- Closes and protects one corner of a transport case, and ties together the three boards that meet there.
- Datum: the point where the three outer faces would meet. Along each edge runs a metal member 33 mm wide on both faces, rounded to 2.5 mm, which ends 33 mm from the point. The corner itself is open.
- The boards are 10 mm thick. Their faces lie 1.5 mm below those of the edge members, and they start 13 mm in from the outer faces.
- Room on each face: a 62 mm square from the point, and 4.5 mm above the board, fastenings included. On the case's top a stacking dish cuts off the square's far corner, 82 mm from the point along the diagonal.
- Load: the loaded case, 970 N, may be set down on this one corner. Rain and scuffs.
- 4,000 a year.

The cap has to bridge an open corner and reach sound board on three faces. At 4,000 a year a press tool pays, so it is drawn in one piece from 1.2 mm DC01 steel and zinc plated. It is drawn and trimmed along the corner's diagonal, which treats the three faces alike and leaves no seam to weld.

- Along each edge it reaches about 44.5 mm, and so covers the ends of the edge members by 11.5 mm.
- A rounded ear on each face runs out to 58.6 mm, inside the 62 mm square. Along the diagonal it ends at 77.7 mm, 4 mm short of the stacking dish.
- Each ear has two 5 mm holes for 4.8 mm blind rivets, at 36.5 and 47 mm from both edges. Between them it steps down 1.5 mm, so that the outer rivet clamps steel directly on board without a packing washer.
- At the inner rivet the height is 1.5 + 1.2 + 1.4 mm of head = 4.1 mm, within the 4.5 mm allowed.

The part in FreeCAD (millimetres):

```python
"""Corner cap. Three ears, trimmed along the diagonal that the cap is drawn on."""

from math import radians, sin, sqrt, tan
import FreeCAD as App
import Part
from FreeCAD import Vector

WALL = 1.5
LEG = 33
EDGE_R = 2.5
T = 1.2
LARGE_HOLE = 5
CAP_EDGE, EAR_AT, EAR_R, CAP_HOLES = 44.5, 44, 12.5, (36.5, 47)
EAR_STEP = 40  # on the diagonal: each ear steps down to the panel between its two rivets
JOGGLE = 20
STEP_PLAY = 0.4
CAP_FACES = [0, 120, 240]  # turns about the diagonal, from the XY face


def on_cap_faces(shape):
    """Copies of a shape drawn on the XY face, one for each face of the cap."""
    return [shape.rotated(Vector(0, 0, 0), Vector(1, 1, 1), turn) for turn in CAP_FACES]


def cap_form(t):
    """The case's rounded corner with the step from profiles to panel on each face, grown by t."""
    crease = t * tan(radians(JOGGLE / 2))
    near, across, far = LEG + STEP_PLAY + crease, 2 * EAR_STEP + crease * sqrt(2), 150

    def outline(inset, z):
        n, a, f = near + inset, across + inset * sqrt(2), far - inset
        return [Vector(x, y, z) for x, y in [(n, a - n), (a - n, n), (f, n), (f, f), (n, f)]]

    origin = Vector(-t, -t, -t)
    form = Part.makeBox(200, 200, 200, origin)
    edges = [e for e in form.Edges if any(v.Point.isEqual(origin, 1e-6) for v in e.Vertexes)]
    form = form.makeFillet(EDGE_R + t, edges)

    base = outline(0, -t)
    top = outline(WALL * tan(radians(90 - JOGGLE)), WALL - t)
    loops = [base, top]
    for i in range(len(base)):
        loops.append([base[i - 1], base[i], top[i], top[i - 1]])
    faces = [Part.Face(Part.makePolygon(loop + [loop[0]])) for loop in loops]
    step = Part.Solid(Part.Shell(faces))
    for cutter in on_cap_faces(step):
        form = form.cut(cutter)
    return form


def tangent_arc(start, tangent, end):
    """Arc from start to end that leaves start along the unit vector tangent."""
    chord = end - start
    length = chord.Length
    direction = chord * (1 / length)
    middle = start + (tangent + direction) * (length / (2 + 2 * tangent.dot(direction)))
    return Part.Arc(start, middle, end).toShape()


flank, ridge = EAR_R * sin(radians(45)), -T / 2
ear_start = Vector(EAR_AT + flank, EAR_AT - flank, ridge)
ear_tip = Vector(EAR_AT + flank, EAR_AT + flank, ridge)
ear_end = Vector(EAR_AT - flank, EAR_AT + flank, ridge)
corner = Vector(ridge, ridge, ridge)
edge_x, edge_y = Vector(CAP_EDGE, ridge, ridge), Vector(ridge, CAP_EDGE, ridge)
inward = Vector(-1, -1, 0).normalize()
leaf = Part.Face(
    Part.Wire(
        [
            Part.Arc(ear_start, ear_tip, ear_end).toShape(),
            tangent_arc(ear_end, inward, edge_y),
            Part.LineSegment(edge_y, corner).toShape(),
            Part.LineSegment(corner, edge_x).toShape(),
            tangent_arc(ear_start, inward, edge_x),
        ]
    )
)

diagonal = Vector(1, 1, 1).normalize()
leaves = [
    solid
    for amount in (10, -10)
    for solid in on_cap_faces(leaf.extrude(diagonal * amount))
]
part = leaves[0].multiFuse(leaves[1:])
part = part.common(cap_form(T)).cut(cap_form(0))
for c in CAP_HOLES:
    hole = Part.makeCylinder(LARGE_HOLE / 2, 4 * T, Vector(c, c, -2 * T))
    for cutter in on_cap_faces(hole):
        part = part.cut(cutter)

result = part
Part.show(result)
```
